- Lines the hollow middle of a robot's slewing joint: cables inside, gear oil outside.
- Datum: the turret's top face, z up. The turret has a 96 mm bore and three M6 threads on a 112 mm circle. The sleeve is also glued into the bore, so that no oil creeps up past it and out under the flange.
- A ball bearing, 90 × 115 × 13, carries a centre gear round the sleeve. Its upper side is at z −36, and the sleeve must keep it from rising.
- A 90 × 110 × 12 shaft seal sits in the fixed part below, from z −265 to −253, and is fitted over the sleeve's end.
- The sleeve turns with the turret, ±185°, at up to 105°/s. The gear's bore is 106 mm.
- A cable bundle of about 32 mm twists inside and needs room to swell.
- 400 a year; the seal should last as long as the joint.

The seal decides the material. Its lip rubs on one narrow band for years, so I use C45, which can be induction-hardened there and then ground. The sleeve is turned from hollow bar, since most of its inside is air.

From the top there is a 130 mm flange, 6 mm thick, for the three screws. Below it a 95.96 mm seat centres the sleeve in the turret. At z −35.9 this steps down to 89.92 mm. The step stands 0.1 mm over the bearing and holds it down without squeezing it. The smaller diameter then runs through the bearing and the seal to the end at z −278.

The last 9 mm taper to 85 mm, a slope of about 15°, so that the lip is led on and not cut. An 80 mm bore leaves a 5 mm wall and gives the bundle well over twice its own width. Both ends of the bore are bevelled where cables could chafe.

The part in FreeCAD (millimetres):

```python
"""Cable sleeve."""

import math
import FreeCAD as App
import Part
from FreeCAD import Vector

CLEAR = {3: 3.4, 4: 4.5, 5: 5.5, 6: 6.6, 8: 9, 10: 11, 12: 13.5, 16: 17.5, 20: 22, 24: 26}
A1_MOTOR_FACE = 410
WHEEL_TOP = 374
SLEEVE_SEAT = 96


def polar(r, angle):
    return Vector(r * math.cos(math.radians(angle)), r * math.sin(math.radians(angle)), 0)


def circle_of(d, count, start=0):
    return [polar(d / 2, start + 360 * k / count) for k in range(count)]


def turned(*profile):
    """A profile (d, z), revolved about z."""
    points = [Vector(d / 2, 0, z) for d, z in profile]
    face = Part.Face(Part.makePolygon(points + points[:1]))
    return face.revolve(Vector(0, 0, 0), Vector(0, 0, 1), 360)


SLEEVE_SCREWS = circle_of(112, 3, 60)
SLEEVE_STEP = WHEEL_TOP + 0.1 - A1_MOTOR_FACE  # this shoulder holds the centre gear's bearing down
SLEEVE_D, SLEEVE_LOW, SLEEVE_LEAD = 89.92, -278, 9  # its seal is led on over a cone of 15 degrees

outside = [(85, SLEEVE_LOW), (SLEEVE_D, SLEEVE_LOW + SLEEVE_LEAD), (SLEEVE_D, SLEEVE_STEP),
           (SLEEVE_SEAT - 1, SLEEVE_STEP), (SLEEVE_SEAT - 0.04, SLEEVE_STEP + 0.5),
           (SLEEVE_SEAT - 0.04, 0), (130, 0), (130, 5), (128, 6)]
inside = [(83, SLEEVE_LOW), (80, SLEEVE_LOW + 4), (80, 1), (90, 6)]
sleeve = turned(*outside, *inside[::-1])

# screw holes, through the flange
holes = [Part.makeCylinder(CLEAR[6] / 2, 8, p + Vector(0, 0, -1)) for p in SLEEVE_SCREWS]

result = sleeve.cut(holes)
Part.show(result)
```
